The three toggles of a breaker are worked together by a steel yoke. Your part is the pin on which this yoke swings, by 76° and for 3,000 transfers.

All distances are from the breaker's middle plane and are equal on both sides. The pin rests in two fixed cheeks, between 27.8 and 29.3 mm, in slots 3.1 mm wide. The yoke's arms lie outside them, from 29.5 to 31 mm, with 3.1 mm holes. Between the cheeks the pin passes through the breaker in 3.2 mm holes. It must go in from one side after breaker, cheeks and yoke are in place, and must not wander out. Beyond each arm 5 mm are free.

At worst a hand forces the drive with 4 N m, an estimate. The cam then pushes the yoke's rod with 4/0.0232 = 172 N, 53 mm from the middle. The nearer arm, centred at 30.25 mm, loads the pin with up to 172 × 83.25/60.5 = 237 N.

Required: 40,000 a year, for indoor use.

A pin that goes in from one side needs a stop that is part of it and one that is added later. So it has a 5 mm head at one end and a groove for an E-clip at the other. Heading it from C45 wire makes the first stop without a second clip. The groove is cut on a lathe, and the pin is zinc plated.

The shank is 3 mm thick and runs with 0.1 mm of play in the yoke. The worst bending is between the middles of cheek and arm, 1.7 mm apart: 237 N × 1.7 mm/2.65 mm³ = 152 MPa. C45 bears that without hardening.

Under the head the pin is 64.4 mm long. The head and the clip stand just outside the two arms and leave the yoke about 0.45 mm of end play in all, so it can't bind. The groove is 2.3 mm in diameter and lies outside the arm, where the pin isn't bent. The end has a 0.4 mm chamfer, which helps it through the row of holes.

The model, in CadQuery:

```python
"""Axle."""

import cadquery as cq

LEAD_IN = 0.4  # chamfer on shafts and bores
FIBRE_T = 0.8  # sheet for arc chutes and insulation
PITCH = 18
BREAKER_W = 3 * PITCH
AXLE_D = 3
CHEEK_T = 1.5
CHEEK_X = BREAKER_W / 2 + FIBRE_T
YOKE_T = 1.5
YOKE_IN = CHEEK_X + CHEEK_T + 0.2
YOKE_OUT = YOKE_IN + YOKE_T
CLIP_T = 0.6
AXLE_GROOVE = 2.3
AXLE_END = YOKE_OUT + 2
AXLE_HEAD = (5, 1.2)
CLIP_GROOVE, AXLE_SEAT = CLIP_T + 0.05, -YOKE_OUT - 0.4
AXLE_CLIP = YOKE_OUT + 0.35


def clip_groove(d, middle):
    """The seat of a DIN 6799 clip, beside an arm of the yoke."""
    return (
        cq.Workplane("XY")
        .workplane(offset=middle - CLIP_GROOVE / 2)
        .circle(d)
        .circle(d / 2)
        .extrude(CLIP_GROOVE)
    )


r, head, top = AXLE_D / 2, AXLE_HEAD[0] / 2, AXLE_SEAT - AXLE_HEAD[1]
shaft = (
    cq.Workplane("XY")
    .workplane(offset=AXLE_SEAT)
    .circle(r)
    .extrude(AXLE_END - AXLE_SEAT)
    .faces(">Z")
    .edges()
    .chamfer(LEAD_IN)
)
part = (
    cq.Workplane("XY")
    .workplane(offset=top)
    .circle(head)
    .extrude(AXLE_HEAD[1])
    .faces("<Z")
    .edges()
    .fillet(LEAD_IN)
    .union(shaft)
    .cut(clip_groove(AXLE_GROOVE, AXLE_CLIP))
)

result = part
```
